- Forms the back, top and bottom of a niche in a machine's front panel, where the compressed-air filter regulator sits.
- Datum: the back face of the panel, at the centre of its cutout, 298 mm wide and 406 mm high. Flat cheeks close both sides.
- The regulator hangs on two M5 screws 46 mm apart, 55 mm above its port axis. From its mounting wall it stands out 92 mm, and nothing may stick out of the panel. It reaches 78 mm above the port axis and 140 mm below, and is 122 mm wide with its elbows.
- An 8 mm air tube and a 3 mm cable pass on into the machine through a grommet for a 25 mm hole.
- Glue and water may drip down the panel.
- Pumps start 215 mm behind the panel, and the shelf under them 178 mm behind it.
- 40 a year.

The regulator needs 92 mm, so the niche is 98 mm deep. One strip of 1.52 mm DC01 makes all three faces with two 45° bends of 2 mm inside radius: a flat back 210 mm high and a slope above and below. Drips run off the lower slope, and the cheeks stay plain flat blanks.

The two 5.5 mm screw holes are 80 mm above centre and 41 mm left of it on average. That puts the port axis 25 mm above centre. The bowl then ends 115 mm below centre, in front of the lower slope, and the knob stays below the upper one.

The 25 mm grommet hole is in the upper slope, 118 mm to the right. That face looks downward, so drips do not run into it. The flat back has no holes but the regulator's two, which its screws fill. A drip that clings to the upper slope runs down it to the back, and even a 5 mm spare hole left open there could let it into the machine.

The sheet is laser cut, bent, welded to the cheeks and powder coated.

The model, in CadQuery:

```python
"""Recess back. The origin is the middle of the flat back's front face, 98 mm behind the brief's datum; x points right, y up and z out of the niche."""

import math
import cadquery as cq

SHEET = 1.52
CLEARANCE = {3: 3.4, 4: 4.5, 5: 5.5, 6: 6.6, 8: 9, 10: 11}
GROMMET_HOLE = 25
RECESS_WIDTH = 298
RECESS_HEIGHT = 406
RECESS_DEPTH = 98
RECESS_WAY_X = 118
REGULATOR_X = -41
REGULATOR_Z = 25
REGULATOR_SCREWS = 46
REGULATOR_EAR = 55

REGULATOR_POINTS = [(REGULATOR_X + x, REGULATOR_Z + REGULATOR_EAR) for x in (-REGULATOR_SCREWS / 2, REGULATOR_SCREWS / 2)]

RECESS_BACK = RECESS_HEIGHT / 2 - RECESS_DEPTH
RECESS_WAY, RECESS_WAY_OUT = cq.Vector(RECESS_WAY_X, RECESS_BACK + 40, 40), cq.Vector(0, -1, 1).normalized()

BEND_RADIUS = 2  # inside
lip = SHEET / math.sqrt(2)
miter = SHEET * math.tan(math.radians(22.5))

near = [(RECESS_HEIGHT / 2, RECESS_DEPTH), (RECESS_BACK, 0), (-RECESS_BACK, 0), (-RECESS_HEIGHT / 2, RECESS_DEPTH)]
far = [
    (RECESS_HEIGHT / 2 + lip, RECESS_DEPTH - lip),
    (RECESS_BACK + miter, -SHEET),
    (-RECESS_BACK - miter, -SHEET),
    (-RECESS_HEIGHT / 2 - lip, RECESS_DEPTH - lip),
]

part = cq.Workplane("YZ").polyline(near + far[::-1]).close().extrude(RECESS_WIDTH / 2, both=True)
part = part.edges("|X").filter(lambda e: abs(e.Center().z) < 0.1).fillet(BEND_RADIUS)
part = part.edges("|X").filter(lambda e: abs(e.Center().z + SHEET) < 0.1).fillet(BEND_RADIUS + SHEET)

regulator_holes = cq.Workplane("XY").pushPoints(REGULATOR_POINTS).circle(CLEARANCE[5] / 2).extrude(-SHEET)
grommet_hole = (
    cq.Workplane(cq.Plane(RECESS_WAY + RECESS_WAY_OUT, (1, 0, 0), RECESS_WAY_OUT * -1))
    .circle(GROMMET_HOLE / 2)
    .extrude(SHEET + 2)
)

result = part.cut(regulator_holes).cut(grommet_hole)
```
